We need a hand-tight screw cap for the drain neck under a drone's spray tank. The suction hose also leaves through it.

The neck is HDPE with a 40 mm outside thread of 2 mm pitch. Measured from the tank wall, its flange ends at 4 mm, the thread runs from 8 to 22 mm, and the end face is at 22 mm. A flat rubber ring, 24 x 38 mm and 2.4 mm thick, lies on that face and should be squeezed to 2 mm. The hose fitting has a G1/4 thread 7 mm long and a 19 mm hexagon, and belongs on the axis, pointing away from the tank.

Beyond the end face there is room for 15 mm of cap. Its load is the depth of liquid, the pump's suction and a dangling hose. It meets crop chemicals daily. One per drone, 150 a year.

The cap holds two threads on one axis and only 150 are needed, so turning beats a mould. PP resists the chemicals and is stiffer than the neck's HDPE, which suits the small fitting thread.

The end wall is 9 mm thick because the fitting screws in 7 mm. The skirt is 48 mm outside, which leaves 4 mm of wall round the 40 mm thread and a size that a hand can grip.

Inside, the floor lies 24 mm from the tank wall, so the ring is squeezed to 2 mm. A relief 40.6 mm across gives the 38 mm ring room and lets the threading tool run out. About 12 mm of thread engages, nearly six turns. The skirt ends at 7 mm, 3 mm short of the neck's flange, so the seal is always what stops the cap.

The model, in FreeCAD:

```python
"""Outlet cap."""

import FreeCAD as App
import Part
from FreeCAD import Vector

SEAL_T = 2
OUTLET_THREAD = 40
OUTLET_H = 22
OUTLET_CAP_D, OUTLET_CAP_T = 48, 9
G14 = 13.16


def turned(points):
    """Revolves a half section of (radius, z) about z."""
    corners = [Vector(r, 0, z) for r, z in points]
    section = Part.Face(Part.makePolygon(corners + corners[:1]))
    return section.revolve(Vector(0, 0, 0), Vector(0, 0, 1), 360)


OUTLET_CAP_TOP = OUTLET_H + SEAL_T + OUTLET_CAP_T
CAP_MOUTH = 7
OUTLET_RELIEF = 4.15


def cap_thread(thread, floor, relief):
    """The outline of a cap's inside thread, from the relief that holds its seal to its mouth."""
    r = thread / 2
    return [(r + 0.3, floor), (r + 0.3, floor - relief), (r, floor - relief), (r, CAP_MOUTH)]


def outlet_cap_section():
    r = OUTLET_CAP_D / 2
    return [
        *cap_thread(OUTLET_THREAD, OUTLET_H + SEAL_T, OUTLET_RELIEF),
        (r, CAP_MOUTH),
        (r, OUTLET_CAP_TOP - 2),
        (r - 2, OUTLET_CAP_TOP),
        (G14 / 2, OUTLET_CAP_TOP),
        (G14 / 2, OUTLET_H + SEAL_T),
    ]


cap = turned(outlet_cap_section())

result = cap
Part.show(result)
```
